A servo motor's stator core is built from these parts, 97 in each motor and 194,000 a year, bonded into a stack 37.8 mm long together with eleven that also have a dowel notch. The stack is shrunk into a housing seat of 89.965 to 90.000 mm and must keep at least 0.10 mm of interference. Inside it turns a six-pole magnet rotor, 50.8 mm across its band, at up to 4,500 rpm. Nine coils of 64 turns of 0.71 mm wire each fill two slots, three slots apart, and film insulates them from the iron. Two brake leads in a flattened sleeve, 2.3 × 5 mm, must pass along the outside of the stack at 50° from the first slot, and on through the housing's shoulder at the end of the seat, which has a bore of 88 mm.

Six poles at 4,500 rpm give 225 Hz in the iron, so thin 0.35 mm electrical steel limits eddy currents. With 194,000 a year, a progressive die is the clear choice.

The outside is 90.1 mm for the shrink fit. In the widest seat that leaves just the 0.10 mm needed, so its tolerance goes only upward: 90.100 to 90.195 mm. The bore of 52 mm leaves 0.6 mm round the rotor.

The 18 slots are pear-shaped, so each tooth keeps an even 4.8 mm width. A tooth gathers the flux of 9.1 mm of bore, so it can't be much thinner; the ring behind the slots is 5.8 mm deep. A slot has about 74 mm² and takes 25 mm² of copper, a third, which leaves room for enamel, film and winding. Its mouth is 2.2 mm wide.

The notch for the brake leads is 5 mm wide and lies behind a tooth, where the iron is deepest. Its floor is 41.6 mm from the axis, which leaves 2.4 mm under the housing's shoulder for the sleeve of 2.3 mm.

The model, in CadQuery:

```python
"""Lamination."""

import math
import cadquery as cq

STATOR_D = 90
STATOR_BORE = 52
SHEET_T = 0.35
SLOTS = 18
STATOR_FIT = 0.1  # shrunk in; the least interference, still tight when the winding is so hot that its sensors stop the motor
TOOTH_W, SLOT_MOUTH, SLOT_FROM, SLOT_CENTRE, SLOT_NOOK_R = 4.8, 2.2, 27, 35.5, 0.2
NOTCH_AT, NOTCH_W, NOTCH_R = 50, 5, 41.6  # way for the brake leads
NOTCH_NOOK_R = 1
SLOT_PITCH = 360 / SLOTS
SLOT_R = SLOT_CENTRE * math.sin(math.radians(SLOT_PITCH / 2)) - TOOTH_W / 2


def polar(radius, angle):
    return radius * math.cos(math.radians(angle)), radius * math.sin(math.radians(angle))


def slot_half_width(radius):
    half = math.radians(SLOT_PITCH / 2)
    return radius * math.tan(half) - TOOTH_W / 2 / math.cos(half)


def stator_slot():
    """The pear-shaped slot along +x with its mouth."""
    half = slot_half_width(SLOT_FROM)
    x, y = polar(SLOT_R, 90 + SLOT_PITCH / 2)
    return (
        cq.Workplane("XY")
        .moveTo(SLOT_FROM - 2, -SLOT_MOUTH / 2)
        .lineTo(SLOT_FROM, -SLOT_MOUTH / 2)
        .lineTo(SLOT_FROM, -half)
        .lineTo(SLOT_CENTRE + x, -y)
        .threePointArc((SLOT_CENTRE + SLOT_R, 0), (SLOT_CENTRE + x, y))
        .lineTo(SLOT_FROM, half)
        .lineTo(SLOT_FROM, SLOT_MOUTH / 2)
        .lineTo(SLOT_FROM - 2, SLOT_MOUTH / 2)
        .close()
        .extrude(SHEET_T)
        .edges("|Z")
        .filter(lambda e: abs(e.Center().x - SLOT_FROM) < 1e-4)
        .fillet(SLOT_NOOK_R)
    )


def stack_notch():
    """The way for the brake leads; it lies behind a tooth."""
    return (
        cq.Workplane("XY")
        .box(NOTCH_W, NOTCH_W, SHEET_T, centered=(True, True, False))
        .edges("|Z")
        .fillet(NOTCH_NOOK_R)
        .translate((NOTCH_R + NOTCH_W / 2, 0, 0))
        .rotate((0, 0, 0), (0, 0, 1), NOTCH_AT)
    )


lamination = (
    cq.Workplane("XY")
    .circle((STATOR_D + STATOR_FIT) / 2)
    .circle(STATOR_BORE / 2)
    .extrude(SHEET_T)
)

slot = stator_slot()
for i in range(SLOTS):
    lamination = lamination.cut(slot.rotate((0, 0, 0), (0, 0, 1), i * SLOT_PITCH))

result = lamination.cut(stack_notch())
```
